Two ball bearings, 12 x 24 x 6 mm, sit in one 24 mm bore of a drone motor. Measured from the bore's open end, they lie at 0 to 6 mm and 14 to 20 mm, the far one against a shoulder. Your part keeps their outer rings apart.

A second spacer between the inner rings is 8 mm long within 0.02 mm either way. A screw clamps the inner rings on it, so any mismatch in length loads the balls. Everything that turns lies within 15.8 mm diameter.

The propeller's pull, 95 N at most, passes from the near outer ring through your part to the far one. Yearly need: 1,600.

Length is what matters here. The ring is 8 mm long and held to the same ±0.02 mm as the inner spacer, so the two can differ by 0.04 mm at most.

The outside is 23.9 mm, which slides into the 24 mm bore without a press. The bore is 21 mm. That leaves 2.6 mm all round to the turning rings and keeps the contact out on the outer rings. The ring's section is 102 mm², so 95 N makes less than 1 MPa, and aluminium is ample.

I turn and bore it from 6061 tube, part it off, and face it to length as a step of its own, since parting alone would not hold the tolerance.

The part in FreeCAD (millimetres):

```python
"""Bearing spacer. Z = 0 is its near face, 6 mm in from the bore's open end."""

import FreeCAD as App
import Part
from FreeCAD import Vector

BEARING_D = 24
BEARING_WIDTH = 6
UPPER_BEARING = 14
SPACER_LENGTH = UPPER_BEARING - BEARING_WIDTH

outside = BEARING_D - 0.1
inside = BEARING_D - 3

result = Part.makeCylinder(outside / 2, SPACER_LENGTH).cut(
    Part.makeCylinder(inside / 2, SPACER_LENGTH)
)
Part.show(result)
```
